This is the fixed lower half of a guard round a turning joint shaft, which has to lift out upwards; parts up to 100 mm across turn inside it, but only up to 58 mm beside its lock. With heights from the shaft's axis and lengths from the lid's headstock end, the lid is 230 mm long and 130 mm wide and closes at +5 mm on a 180 mm hinge behind and two latches in front, at 62 and 168 mm. A 40 mm square tube, rising at 60 degrees, carries the guard at -68 mm, centred at 108 mm, and brings up a 4.8 mm cable that is tied down at 140 mm and serves a lock inside the front, 75 mm high and reaching down to -63 mm, with a key socket in its underside at 112 mm, 49.5 mm in front of the axis; 30 a year, for a shop with metal dust.

The shaft comes out upwards and runs through both ends, so the tray needs only a floor and two sides. I cut it from 2 mm DC01 and bend it twice, to a channel 230 mm long, 130 mm wide and 73 mm high. Hinge, latches, carrying tube and a 6 mm thick pad inside the front, to which the lock is screwed, are welded to it before it is powder coated.

Inside, the sides stand 63 mm from the axis and clear the largest turning part by 13 mm. The floor's upper face lies at -66 mm, 3 mm under the lock.

All three holes are in the floor and are cut with the blank. One of 14 mm sits over the tube's middle and takes the cable with a grommet, so that it never leaves cover. One of 5.4 mm takes a clinch nut for the cable's saddle. One of 10 mm lies under the lock's socket: a key can release the lock from below while the lid is shut.

The model, in build123d:

```python
"""Guard tray: x from its headstock end, y from the shaft's axis to the back, z up from its underside, 68 mm below the axis.

GUARD_X, GUARD_MOUNT_X, ARM_KNEE, GUARD_Z and ARM_Z are places on the machine, from its headstock end and the floor.
"""

import math
from build123d import *

X = (1, 0, 0)
Y = (0, 1, 0)
Z = (0, 0, 1)
NX = (-1, 0, 0)
CUT = Mode.SUBTRACT
CABLE_HOLE = 14  # in the floor, over the carrying tube
GUARD_X, GUARD_L, GUARD_W, GUARD_Z, GUARD_T = 590, 230, 130, (1147, 1220, 1286), 2
SWITCH_X = 132
SWITCH_PAD = 6
INTERLOCK = (75, 75, 15)
RELEASE_X = -20
RELEASE_HOLE = 10
GUARD_MOUNT_X = 730  # here a saddle ties the lock's cable to the tray's floor
ARM_Z = 1036
ARM_KNEE = 634
ARM_SLOPE = 60
STRUT_L = (GUARD_Z[0] - ARM_Z) / math.sin(math.radians(ARM_SLOPE))
CLINCH = {4: (5.4, 7.9, 2), 5: (6.4, 8.7, 2), 6: (8.75, 11, 4)}
SWITCH_Y = GUARD_T + SWITCH_PAD - GUARD_W / 2
STRUT_X = ARM_KNEE + STRUT_L * math.cos(math.radians(ARM_SLOPE))


def on(at, way=Z, x_dir=None):
    """A place whose z points along way."""
    return Plane(origin=at, z_dir=way, x_dir=x_dir or (Y if way in (X, NX) else X)).location


def boss(points, way, d, length, mode=Mode.ADD):
    with Locations(*[on(p, way) for p in points]):
        Cylinder(d / 2, length, align=(Align.CENTER, Align.CENTER, Align.MIN), mode=mode)


def drill(points, way, d, depth):
    boss(points, way, d, depth, CUT)


def prism(plane, points, length, mode=Mode.ADD, taper=0):
    """Extrudes an outline of (u, v) or (u, v, corner radius) along the plane's normal."""
    with BuildSketch(plane) as outline:
        with BuildLine():
            Polyline([p[:2] for p in points], close=True)
        make_face()
        for u, v, radius in (p for p in points if len(p) == 3):
            fillet(outline.vertices().sort_by_distance((u, v, 0))[0], radius)
    extrude(outline.sketch, length, dir=plane.z_dir, taper=taper, mode=mode)


def folded(plane, points, t, length):
    """Sheet bent at right angles, inside radius t. The points follow one face; the metal lies to their left."""
    ways = [(Vector(b) - Vector(a)).normalized() for a, b in zip(points, points[1:])]
    lefts = [Vector(-w.Y, w.X) * t for w in ways]
    near, far = [points[0]], [tuple(Vector(points[0]) + lefts[0])[:2]]
    for k, p in enumerate(points[1:-1]):
        outside = ways[k].cross(ways[k + 1]).Z > 0
        near.append((*p, 2 * t if outside else t))
        far.append((*tuple(Vector(p) + lefts[k] + lefts[k + 1])[:2], t if outside else 2 * t))
    prism(plane, [*near, points[-1], tuple(Vector(points[-1]) + lefts[-1])[:2], *far[::-1]], length)


high = GUARD_Z[1] - GUARD_Z[0]
with BuildPart() as guard:
    folded(Plane.YZ, [(-GUARD_W / 2, high), (-GUARD_W / 2, 0), (GUARD_W / 2, 0), (GUARD_W / 2, high)], GUARD_T, GUARD_L)
    for x, y, d in ((STRUT_X - GUARD_X, 0, CABLE_HOLE), (GUARD_MOUNT_X - GUARD_X, 0, CLINCH[4][0]), (SWITCH_X + RELEASE_X, SWITCH_Y + INTERLOCK[2] / 2, RELEASE_HOLE)):
        drill([(x, y, 0)], Z, d, GUARD_T)

result = guard.part
```
